Under each weighing platform of a chemical cabinet, a post goes down through an open pipe to a load cell that must stay dry. The part wanted here keeps drips and splashes out of that pipe, and it moves with the platform, by up to 0.6 mm. Zero is the platform's underside, on the post's axis. The platform is polypropylene, with a round recess 110.2 mm in diameter and 5 mm deep. The post's head, 96 mm in diameter, fills its middle and reaches 3 mm below zero. The fixed pipe is 75 mm outside; its rim lies 8 mm below zero and the sump floor 42 mm below. Any contact with the pipe would spoil the weighing. It meets strong acids and bases. 100 are needed a year.

A ring that hangs over the pipe like a bell does the job without a seal, and a seal would carry part of the weight. I saw it from 110 mm PP pipe with a 5 mm wall: it resists the chemicals and can be welded to the platform. Such pipe may measure up to 1 mm over its 110 outside, and the recess takes only 110.2, so the top 5 mm are turned down to 110.

It is 29 mm long. Five sit in the recess and 24 hang below, so the skirt overlaps the pipe's rim by 16 mm. A drip that runs off the platform falls outside the pipe, and a splash would have to turn upward to get in. Its lower edge stays 18 mm above the sump floor.

The 100 mm bore clears the post's head by 2 mm and the 75 mm pipe by 12.5 mm a side, far more than the platform ever moves.

The part in build123d (millimetres):

```python
"""Drip skirt; z = 0 is its lower edge, 24 below the platform's underside."""

from build123d import *

POST_SINK = 5
DRIP_D = 110
DRIP_H = 24
PIPE_WALL = 5
UP = (Align.CENTER, Align.CENTER, Align.MIN)
CUT = Mode.SUBTRACT


def round_bar(d, z0, z1, points=((0, 0),), mode=Mode.ADD):
    """Cylinders along z, in the open part."""
    with Locations(*[(x, y, z0) for x, y in points]):
        Cylinder(d / 2, z1 - z0, align=UP, mode=mode)


def bore(d, z0, z1, points=((0, 0),)):
    round_bar(d, z0, z1, points, CUT)


d = DRIP_D
inside = DRIP_D - 2 * PIPE_WALL
length = DRIP_H + POST_SINK

with BuildPart() as piece:
    round_bar(d, 0, length)
    bore(inside, 0, length)

result = piece.part
```
